We need the piece that holds two wheel-hub axles in their carriers and makes both carriers rise and fall as one.

Datum is the middle between the wheels, x across. The carriers' lugs sit at x = ±114. Each is 35 mm wide and 52 long, with four M6 threads from below on a pattern of 19 across by 34 along. A slot in each lug takes the axle, 15 mm with flats at 12, and the lower flat stands 0.5 mm proud of the lug's underside.

The wheels' turning side covers begin at x = ±136.5. Worst load: 409 N up at each tyre, at x = ±160, with nothing else carrying. The motors put up to 12 N m into each axle's flats. It runs close above wet floors. Yearly need: 300.

One flat plate can do both jobs. It bears on the proud axle flats rather than on the lugs, so the eight M6 screws squeeze the axles and stop them turning in their slots.

I make it 263 x 52 mm, flush with the outer faces of the lugs and about 5 mm short of the turning covers.

The tyre load alone would allow a thin plate. 409 N acts 46 mm outside the lug's middle, which is 18.8 N m. Across two 6.6 mm holes, 38.8 mm of width remains; at 6 mm thick the section modulus is 233 mm³ and the stress 81 MPa. S235 takes that nearly three times over.

The squeeze asks for more, and sets the thickness. Tightened to 8 N m, each M6 pulls about 6.7 kN. The two screws on one side of an axle pull 12.5 mm outside the edge of its 9 mm wide flat, which is 167 N m across the lug's 35 mm. At 6 mm that would make 794 MPa, over three times what S235 bears, and the plate would bow onto the lugs. So I make it 12 mm thick, which brings the stress down to 198 MPa, below the 235 MPa at which S235 yields; the tyre load then makes only 20 MPa. The plate takes M6 x 25 screws, which reach 12.5 mm into the lugs; 8 N m is their limit.

Laser cutting gives outline and holes in one go, with no bends or threads. Black powder keeps off the rust. I have it masked off where the axle flats bear, 12 mm wide and 35 mm in from each end, and 12 mm round under each screw head: there it would creep and let the squeeze go. Wax covers what stays bare after assembly.

CAD program (CadQuery, mm):

```python
"""Axle beam. Clamps both axles and ties the carriers together: the wheels rise and fall as one, so the body stands on their full track and can't rock sideways."""

import cadquery as cq

CARRIER_X = 114
CARRIER_SIZE = (35, 120, 120)
LUG_W = 52
CLAMP_T = 12  # set by the screws' squeeze across the axle flats
CLAMP_HOLES = (19, 34)
CLEAR = {3: 3.4, 4: 4.5, 5: 5.5, 6: 6.6, 8: 9}
SIDES = (-1, 1)


def grid(pitch, x=0, y=0):
    return [(x + i * pitch[0] / 2, y + j * pitch[1] / 2) for j in SIDES for i in SIDES]


BEAM_SCREWS = [p for s in SIDES for p in grid(CLAMP_HOLES, s * CARRIER_X)]
size = (2 * CARRIER_X + CARRIER_SIZE[0], LUG_W)
corner = 4
t = CLAMP_T
holes = BEAM_SCREWS
d = CLEAR[6]

# Powder coated, but bare where the axle flats bear and under the screw heads
result = (
    cq.Workplane("XY")
    .rect(*size)
    .extrude(t)
    .edges("|Z")
    .fillet(corner)
    .pushPoints(holes)
    .circle(d / 2)
    .cutThruAll()
)
```
